Design the fitting that joins a robot's Ø120 upper-arm tube to its Ø150 shoulder. It must pass 484 Nm of bending, keep water out (IP54) and come off the shoulder for repair. It stays on the tube for good.

From the floor of the shoulder's socket:
- Socket: Ø134, with its mouth at 11.6. Thirty-two M4 screws come in radially, 5.7 above the floor, the first at 5.6° from x; their tips reach radius 59.8. A 4.05 mm hole in the floor, at radius 61 on x, takes a dowel. There is room for a 1.5 mm O-ring of 130 mm bore.
- Tube: starts at 92, Ø120 outside, bored Ø114 for 35 mm. It has a keyway on x, 4.02 wide, 1.6 deep and 14 long from its end.

The outside should lead smoothly from Ø150 to the tube, with a fine line on each side at 90° to x that the tube carries on. Three cables with plugs pass through. Quantity: 500 a year.

One end must unscrew and the other never. So the wide end is a spigot for the radial screws, and the narrow end a plug bonded into the tube.

It is turned from thick 6061-T6 tube, since every main surface is round and 500 a year doesn't earn a die. The spigot is Ø133.95, with a rebate at its nose for the O-ring. The bore is Ø104 throughout. That leaves 15 mm of wall at the spigot, so the M4 holes stay blind, with almost 4 mm under the drill, and can't leak.

The plug is Ø113.9 and 34 mm long. At 484 Nm the adhesive sees 484,000 / (π × 57² × 34) = 1.4 MPa, little for an epoxy. Being 1 mm shorter than the tube's bore, it lets the tube land on the outer shoulder.

Between them the outside follows an arc of about 216 mm radius that runs tangent into the tube. Dowel and key pin stand on the same line, so the tube is clocked to the shoulder.

The model, in build123d:

```python
"""Arm flare."""

import math
from collections import namedtuple
from build123d import *

EDGE = 0.3  # broken edge
SPIGOT_SLIP = 0.05
CLOSE = 0.01  # play on the diameter of the small seats that centre a wave generator, a bearing or a code ring
BOND, CLOSE_BOND = 0.1, 0.02  # off a bonded seat's diameter, and on a bonded bearing's
PITCH = {2: 0.4, 2.5: 0.45, 3: 0.5, 4: 0.7, 5: 0.8, 6: 1, 8: 1}  # M8 x 1 is the thread of the tool ports
SUNK_BY = 0.2
BAND_SEAT = 3  # below the barrel's radius
TURNING_GAP = 1.4
CORD_STEP = 2
CORD_ROOM = 1.15
DOWEL_LENGTH, DOWEL_OUT = 8, 3
LUG_W = 10
CHEEK_T = 9
CHEEK_TIP = 3
BEARING_W, THIN_BEARING_W = 7, 4  # 68 and 67 series
BEARINGS = {  # bore, outside, width, grams
    6808: (40, 52, BEARING_W, 33), 6807: (35, 47, BEARING_W, 29), 6806: (30, 42, BEARING_W, 24), 6805: (25, 37, BEARING_W, 22), 6804: (20, 32, BEARING_W, 18),
    6705: (25, 32, THIN_BEARING_W, 7), 6704: (20, 27, THIN_BEARING_W, 6), 6701: (12, 18, THIN_BEARING_W, 3)}
DECK = 9.5
CODE_RING_H, CODE_GAP = 4, 0.6
READ_HEAD = (7, 18, 4)
CARRIER_T = 5
HEAT_PAD = 0.5
FLANGE_WEB = 4
BUSH_T = 2
BARB, BARB_LIP, BARB_PLAY = 0.25, 0.8, 0.05  # the bush catches behind a lip of its seat
SUPPLY_AMPS = 40
Plug = namedtuple("Plug", "name ways pitch width depth socket mated amps")
PLUS, MINUS = (Plug(pole, 1, 0, width, depth, 5, 8, SUPPLY_AMPS) for pole, width, depth in (("Plus", 8, 5.5), ("Minus", 7.5, 6)))
HEAVY_MOTOR, LIGHT_MOTOR = Plug("Heavy motor", 3, 5, 18, 8, 9, 13, 40), Plug("Light motor", 3, 3.5, 13, 6, 6, 9, 12)
PAIR, BUS, SENSOR, SIGNAL = (Plug(use, n, 1.25, 1.25 * n + 3.25, 4.25, 4.05, 7.3, 1) for use, n in (("Pair", 2), ("Bus", 5), ("Sensor", 6), ("Signal", 8)))  # JST GH


class Drive:
    """The electronics under a cap: one size for J1 to J3, one for the wrist"""

    def __init__(d, k):
        d.name = ("Arm", "Wrist")[k]
        d.amps = (36, 10)[k]  # r.m.s. in a phase at the gear's peak torque
        d.chain_amps = (SUPPLY_AMPS, 32)[k]  # peak through the first board of its size, for itself and all beyond it
        d.r, d.hole_r, d.screw_r = ((46, 9, 41), (35, 7, 31))[k]
        d.foot_r, d.room_r, d.window = ((45, 37.5, 32), (34.6, 27.5, 26))[k]  # of the carrier
        d.notch_w, d.notch_y = ((26, 38), (24, 28))[k]
        d.output_ring_r, d.motor_ring_r = ((23, 33), (16, 24.5))[k]
        d.output_track, d.motor_track = ((20, 29), (13.5, 21))[k]
        d.power_d, d.phase_d = ((3.4, 2.6), (2.6, 1.5))[k]  # PTFE over 4 and 2.5 mm2, and over 2.5 and 0.75 mm2
        d.clip_y = (-16, -13)[k]
        d.motor_plug = (HEAVY_MOTOR, LIGHT_MOTOR)[k]
        row, tube, neck = d.notch_y - 6, (-24, -21)[k], (18, 13)[k]
        d.sockets = {  # plug, x, y, turn
            "tube plus": (PLUS, tube, 8.5, 90),
            "tube minus": (MINUS, tube, 0, 90),
            "tube bus": (BUS, tube, -9.5, 90),
            "neck plus": (PLUS, neck, 2, 90),
            "neck minus": (MINUS, neck, -6.5, 90),
            "neck bus": (BUS, neck - 4, -14, 0),
            "motor": (d.motor_plug, 0, (28, 21)[k], 0),
            "thermistor": (PAIR, *((29, 18), (20, 14.5))[k], 0),
            "output encoders": (SENSOR, -10, -row, 0),
            "brake": (PAIR, 0, -row, 0),
            "motor encoder": (SENSOR, 10, -row, 0),
        }


ARM_DRIVE, WRIST_DRIVE = Drive(0), Drive(1)


class Size:
    """One size of joint module: large (J1, J2), elbow (J3) or wrist (J4 to J6)."""

    def __init__(s, k):
        s.name = ("Large", "Elbow", "Wrist")[k]
        s.r = (75, 60, 46)[k]
        s.barrel = (104, 100, 80)[k]
        s.neck = (94, 75, 61)[k]
        s.band = (13, 12, 10)[k]
        s.strip_h, s.strip_end = ((7, 11), (6, 7), (4.5, 3))[k]
        s.cap_edge = (9.5, 8.5, 8)[k]
        s.cap_screw_x = (77.5, 59.5, 46.5)[k]
        s.speed = (155, 230, 270)[k]

        s.spigot_d = (134, 104, 78)[k]
        s.floor_d, s.floor_t = ((110, 9), (84, 8), (60, 7))[k]
        s.link_m, s.link_length, s.link_count = ((4, 12, 32), (4, 12, 16), (3, 10, 16))[k]
        s.screw_ring = (5.7, 5.5, 4.5)[k]  # over a socket's floor
        s.dowel_d, s.dowel_r = ((4, 61), (4, 46.5), (3, 34))[k]

        s.gear, s.ratio = ((32, 160), (25, 100), (17, 100))[k]  # hat-type strain-wave unit
        s.rated, s.peak = ((281, 484), (140, 204), (51, 70))[k]
        s.gear_d, s.gear_h, s.brim = ((142, 45, 3), (110, 37.5, 2.5), (80, 29, 2))[k]
        s.spline_d, s.spline_h = ((110, 20), (85, 15), (60, 12))[k]
        s.cam_d, s.race_d = ((80, 116), (62, 90), (43, 64))[k]
        s.outer_circle, s.inner_circle = ((132, 100), (102, 77), (74, 54))[k]
        s.gear_m, s.gear_length, s.gear_sunk = ((5, 35, 5.5), (4, 30, 4.5), (3, 25, 3.5))[k]
        s.cam_m, s.cam_length, s.cam_count, s.cam_circle = ((3, 10, 6, 34), (3, 10, 6, 29), (2.5, 8, 4, 20))[k]
        s.cam_web = (4, 4, 3)[k]
        s.hub_d, s.hub_seal_d, s.hub_seal_w = ((32, 42, 5), (28, 37, 4), (18, 26, 4))[k]
        s.sleeve_bore = (29, 25, 15.6)[k]
        s.output_seal_w, s.shaft_seal_w = ((12, 6), (10, 6), (8, 5))[k]

        s.motor_peak, s.torque_per_amp, s.brake_torque = ((6, 0.12, 4), (3, 0.12, 2.4), (1, 0.1, 0.7))[k]
        s.stator_d, s.stack, s.rotor_d = ((115, 30, 68), (85, 25, 52), (60, 20, 37))[k]  # the front bearing goes in through the stator
        s.motor_floor = (-43, -45, -36)[k]
        s.front_d, s.rear_d, s.ring_d, s.shaft_bore = ((40, 35, 32, 28), (35, 30, 27, 23), (25, 20, 18, 15))[k]
        s.front_bearing, s.rear_bearing, s.tube_bearing = ((6808, 6807, 6705), (6807, 6806, 6704), (6805, 6804, 6701))[k]
        s.clip_groove, s.clip_w, s.clip_t = ((39, 2.3, 1.5), (34, 2.3, 1.5), (24.2, 1.75, 1.2))[k]  # SW snap ring
        s.tube_d, s.tube_bore = ((26, 22), (21, 18), (13, 10))[k]
        s.plate_t = (14, 12, 11)[k]
        s.plate_m, s.plate_length, s.plate_circle = ((5, 20, 130), (4, 16, 100), (3, 16, 77))[k]
        s.lead_r = (48, 36, 25.5)[k]
        s.brake_d, s.brake_h, s.brake_circle, s.brake_length = ((74, 24, 66, 25), (68, 18, 60, 20), (54, 15, 46, 16))[k]
        s.leg, s.leg_screw = ((38, 45), (33, 40), (28, 35))[k]
        s.loop_depth = (42, None, 32)[k]  # of the harness in the well, behind a neck that turns
        s.drive = (ARM_DRIVE, ARM_DRIVE, WRIST_DRIVE)[k]
        s.tube_lead_d = (ARM_DRIVE, WRIST_DRIVE, WRIST_DRIVE)[k].power_d  # the elbow's tube feeds only the wrist
        s.grams = {part: g[k] for part, g in dict(
            flexspline=(260, 125, 50), outer=(800, 400, 160), inner=(620, 300, 110), spline=(610, 290, 100), cam=(420, 190, 70),
            stator=(1250, 600, 250), rotor=(400, 190, 70), brake=(480, 290, 140), disc=(60, 40, 20),
            spring=(1.6, 1.4, 1.1), clip=(3.4, 3, 1.3)).items()}

        s.spline_bore = s.cam_d + 1.6
        s.seat_r, s.collar = s.r - BAND_SEAT, s.neck - s.floor_t
        s.output = -s.barrel - s.band  # face of the output flange
        s.gear_seat = -s.barrel + s.gear_h
        s.shaft_front = -s.barrel + s.spline_h + 2
        s.stack_from, s.front_bearing_at = s.motor_floor + 6, s.motor_floor - BEARING_W
        s.cam_seat_d, s.groove_w = s.front_d - CLOSE, s.clip_t + 0.1
        s.front_seat_d, s.rear_seat_d = BEARINGS[s.front_bearing][1], BEARINGS[s.rear_bearing][1]
        s.rotor_seat_d, s.brake_seat_d, s.flats = s.front_d + 1, s.rear_d - 0.5, s.ring_d + 0.3
        s.tube_seat_d, s.stator_seat_d, s.bearing_seat_d = BEARINGS[s.tube_bearing][0], s.stator_d + BOND, s.front_seat_d + CLOSE_BOND
        s.spigot_r, s.o_ring_d = (s.spigot_d - SPIGOT_SLIP) / 2, s.spigot_d - 2 * CORD_STEP
        s.hub_end = -s.barrel + s.hub_seal_w + 4
        s.bush_at, s.bush_d, s.tube_at = s.output + FLANGE_WEB, s.tube_bore + 2 * BUSH_T, s.output + FLANGE_WEB + 2 * BUSH_T
        s.barb_at, s.barb_groove_d = s.bush_at + BARB_LIP + BARB_PLAY, s.bush_d + 2 * (BARB + BARB_PLAY)
        s.ceiling = DECK + s.leg  # underside of the carrier's plate
        s.ring_top = s.ceiling - READ_HEAD[2] - CODE_GAP
        s.shaft_rear = s.ring_top - CODE_RING_H - 1
        s.board = s.ceiling + CARRIER_T + HEAT_PAD
        s.lug_x, s.lug_top = s.cap_screw_x - LUG_W / 2, s.r - 11
        s.plate_flat, s.drop = s.lug_x - 3, s.lug_x + 4  # the harness drops past the rear plate's flat
        s.cheek_x, s.cheek_y = 0.6 * s.r, s.seat_r - CHEEK_T
        s.cheek_h = math.sqrt(s.seat_r ** 2 - (s.cheek_y + CHEEK_TIP) ** 2)
        s.back_screw = s.plate_t - 4.5
        s.seals = {"output": (s.spline_d, s.gear_d, s.output_seal_w), "shaft": (s.front_d, s.front_seat_d, s.shaft_seal_w), "hub": (s.hub_d, s.hub_seal_d, s.hub_seal_w)}


LARGE, ELBOW, WRIST = SIZES = Size(0), Size(1), Size(2)
ARM_R = ELBOW.r
FLARE_END = 92
FLARE_BORE, LAP_D, LAP = 104, 114, 35
KEY_D, KEY_AT, KEY_OUT = 4, 10, 1.4  # a pin in each lap, which sets J3 parallel to J2
SEAM_D, SEAM_DEPTH = 1, 0.3
FIXED_GAP = 0.1
DOWN = (Align.CENTER, Align.CENTER, Align.MAX)
FLIP = Rot(180, 0, 0)
Holes = namedtuple("Holes", "name places d depth thread sink bore reamed through", defaults=(None, None, None, False, False))


def tapped(name, places, m, length, through=False):
    """Threaded holes; blind ones are drilled three pitches deeper than the thread."""
    return Holes(name, places, round(m - PITCH[m], 2), length if through else length + 3 * PITCH[m], thread=(m, length), through=through)


def circle(d, count, z, start=0):
    return [Rot(0, 0, start + 360 * k / count) * Pos(d / 2, 0, z) for k in range(count)]


def radial(s, r):
    """Places of the screws that join two modules, in the frame of the socket's floor."""
    return [p * Rot(0, 90, 0) for p in circle(2 * r, s.link_count, s.screw_ring, 180 / s.link_count)]


def drill(*sets):
    """Cuts sets of holes into the part that is being built."""
    for h in sets:
        with Locations(*h.places):
            if h.sink:
                with Locations((0, 0, SUNK_BY)):
                    Cone(1, h.sink / 2 + SUNK_BY, h.sink / 2 + SUNK_BY - 1, align=DOWN, mode=Mode.SUBTRACT)
            if not (h.thread and h.through):
                Cylinder(h.d / 2, h.depth, align=DOWN, mode=Mode.SUBTRACT)
            if h.thread:
                Cylinder(h.thread[0] / 2, h.thread[1], align=DOWN, mode=Mode.SUBTRACT)
            if h.bore:
                Cylinder(h.bore[0] / 2, h.bore[1], align=DOWN, mode=Mode.SUBTRACT)


def chamfered(corners):
    """A closed outline from corners (r, z) or (r, z, chamfer)."""
    points = []
    for before, (r, z, *cut), after in zip(corners[-1:] + corners[:-1], corners, corners[1:] + corners[:1]):
        for other in (before, after) if cut else ():
            share = cut[0] / math.dist((r, z), other[:2])
            points.append((r + (other[0] - r) * share, z + (other[1] - z) * share))
        points += [] if cut else [(r, z)]
    return points


def spigot(s, z=0):
    """Corners of a spigot's nose with its O-ring rebate, from the inside out."""
    return [(s.spigot_d / 2 - CORD_STEP, z), (s.spigot_d / 2 - CORD_STEP, z + CORD_ROOM), (s.spigot_r, z + CORD_ROOM, EDGE)]


def spigot_holes(s, frame=Location()):
    reach = s.spigot_d / 2 - (s.seat_r - SUNK_BY - s.link_length)
    return [tapped("link screws", [frame * p for p in radial(s, s.spigot_d / 2)], s.link_m, math.ceil(reach + 1.5 * PITCH[s.link_m])),
            Holes("dowel", [frame * Pos(s.dowel_r, 0, 0) * FLIP], s.dowel_d, DOWEL_LENGTH - DOWEL_OUT, reamed=True)]


FLARE_FROM = LARGE.band - TURNING_GAP + FIXED_GAP
FLARE_RUN = FLARE_END - EDGE - FLARE_FROM - 1
FLARE_RADIUS = (FLARE_RUN ** 2 + (LARGE.r - ARM_R) ** 2) / (2 * (LARGE.r - ARM_R))


def key_place(z):
    """Where a key stands in a lap; its z points outward."""
    return Pos((LAP_D - BOND) / 2, 0, z) * Rot(0, 90, 0)


FLARE_KEY = key_place(FLARE_END + KEY_AT)


def lap_holes(s, key):
    return [*spigot_holes(s), Holes("key", [key], KEY_D, DOWEL_LENGTH - KEY_OUT, reamed=True, through=True)]


def flare_outline():
    """Corners of the flare, with the chord of its hollow curve."""
    lap = (LAP_D - BOND) / 2
    return [(FLARE_BORE / 2, 0, 1), *spigot(LARGE), (LARGE.spigot_r, FLARE_FROM), (LARGE.r, FLARE_FROM, EDGE), (LARGE.r, FLARE_FROM + 1),
            (ARM_R, FLARE_END - EDGE), (ARM_R - EDGE, FLARE_END), (lap, FLARE_END), (lap, FLARE_END + LAP - 1, 1), (FLARE_BORE / 2, FLARE_END + LAP - 1, 1)]


with BuildPart() as flare:
    with BuildSketch(Plane.XZ):
        Polygon(*chamfered(flare_outline()), align=None)
        with Locations((ARM_R + FLARE_RADIUS, FLARE_END - EDGE)):
            Circle(FLARE_RADIUS, mode=Mode.SUBTRACT)
    revolve(axis=Axis.Z)
    with Locations(*(p * Rot(90, 0, 0) for p in circle(2 * (ARM_R + FLARE_RADIUS), 2, FLARE_END - EDGE, 90))):  # side seams
        Torus(FLARE_RADIUS + SEAM_DEPTH - SEAM_D / 2, SEAM_D / 2, mode=Mode.SUBTRACT)
    drill(*lap_holes(LARGE, FLARE_KEY))

result = flare.part
```
